Each rotor of a small drone needs an upper bearing that guides its steel shaft and takes the rotor's lift. Datum: the underside of the pod cap's boss is z = 0, and the rotor hub lies toward -z.

- Cap: a 4.56 mm hole through a boss 1.9 mm long.
- Shaft: 2.8 mm journal, nickel plated. A 4.4 mm collar under the bearing comes to rest at z = 1.05 and rises by 0.15 mm when the rotor pulls.
- The hub's underside turns at z = -4.0.
- Load: up to 0.45 N of lift toward -z at 8,500 rpm, in flights of a few minutes.
- Grease is allowed once, at assembly.
- 1.2 million a year.

A ball bearing would be heavy and needless for 0.45 N, so this is a plain flanged bush moulded in acetal, which runs well on plated steel.

The 4.6 mm body is pressed into the cap with 0.04 mm of interference. That only centres it. The lift goes through the flange, 5.6 mm across and 0.9 mm thick, which bears on the cap's underside, so pull can never draw the bush out.

The collar rubs on the flange's other face. The pressure is 0.45 N on about 6.5 mm², 0.07 MPa, but the sliding speed is about 1.7 m/s, and that is why the face is greased.

The bore is 2.92 mm, 0.12 mm over the journal. The body is 3.6 mm long, more than the boss, so that with the flange, less the 0.2 mm chamfer at the bore's mouth, it guides the shaft over 4.3 mm. It still ends 0.4 mm short of the hub. One core pin forms the whole bore, so no parting line crosses it.

The model, in build123d:

```python
"""Bush. z = 0 is the face of the flange that bears under the cap. The shaft's greased steel collar runs on the flange, and carries the lift."""

from build123d import *

LEAD_IN = 0.3  # chamfer round the end of the body that enters the cap
JOURNAL_D = 2.8
BUSH_D = 4.6
BUSH_L = 3.6
BUSH_PLAY = 0.12
BUSH_FLANGE_D, BUSH_FLANGE_H = 5.6, 0.9

bore = (JOURNAL_D + BUSH_PLAY) / 2
with BuildPart() as bush:
    with BuildSketch(Plane.XZ):
        Polygon((bore, -BUSH_L), (BUSH_D / 2 - LEAD_IN, -BUSH_L), (BUSH_D / 2, LEAD_IN - BUSH_L), (BUSH_D / 2, 0), (BUSH_FLANGE_D / 2, 0),
                (BUSH_FLANGE_D / 2, BUSH_FLANGE_H), (bore + 0.2, BUSH_FLANGE_H), (bore, BUSH_FLANGE_H - 0.2), align=None)
    revolve(axis=Axis.Z)

result = bush.part
```
